The cable plug of a water probe needs a body that wet hands can grip, that keeps 1 m of water out of the mated connection and that protects the cable where it leaves; 5,000 a year are wanted, for use at -5 to 50 °C. Measured along the axis from the plug's front end, a metal DIN insert has a 13.6 mm sleeve from 0.3 to 21, then narrows to 7 at 30, where a 5 mm PVC cable comes out. The meter's socket has a 16 mm barrel that passes outside the sleeve as far as 7.8, and a flange that ends 0.2 in front of the plug; the axis lies 15 above the table when the meter is on its back, and users push the plug home with up to 40 N.

Grip, seal and bend protection can all come from one flexible piece, so TPU is moulded straight over the wired insert and the cable.

At the front, a 15.7 mm bore stretches over the 16 mm barrel, by 0.3 / 15.7 = 2%, and seals on it. A chamfer opens the mouth to 16.5 so that it finds the barrel. 

From 8 to 21 the boot holds the sleeve, and behind that it follows the insert's cone. The 40 N push passes through the cone: 40 / 107 mm² = 0.4 MPa, which is low for TPU.

The grip is 18.5 across with four shallow grooves for wet fingers. It narrows to an 11 mm neck that holds the cable up to 47.5. Three pairs of slots, 1.5 wide, leave two strips along the neck, so it bends with the cable instead of kinking it at a hard edge. It bends most easily in one plane.

The model, in OpenSCAD:

```openscad
// Plug boot.

$fn = 96;

BARREL_D = 16;
SLEEVE_D = 13.6;
PLUG_DEPTH = 8;
BOOT_D = 18.5;
BOOT_L = 47.5;
BOOT_GRIP = 0.3;
CABLE_D = 5;
INSERT_L = 30;

r = BOOT_D / 2;
lip = (BARREL_D - BOOT_GRIP) / 2;

// The wall of the boot as (r, z).
module profile() {
    difference() {
        polygon([
            [lip + 0.4, 0], [r, 0], [r, 22], [5.5, 31],
            [5.2, BOOT_L - 0.6], [4.6, BOOT_L],
            [CABLE_D / 2, BOOT_L], [CABLE_D / 2, INSERT_L],
            [3.5, INSERT_L], [SLEEVE_D / 2, 21],
            [SLEEVE_D / 2, PLUG_DEPTH], [lip, PLUG_DEPTH], [lip, 0.8]
        ]);
        for (k = [0:3])  // grip grooves
            translate([r, 1.8 + 5.5 * k])
                circle(r = 0.45);
    }
}

module boot() {
    difference() {
        rotate_extrude()
            profile();
        for (k = [0:2], y = [-4.5, 4.5])  // slots that let the neck bend
            translate([0, y, 35.3 + 4 * k])
                cube([14, 5.5, 1.5], center = true);
    }
}

boot();
```
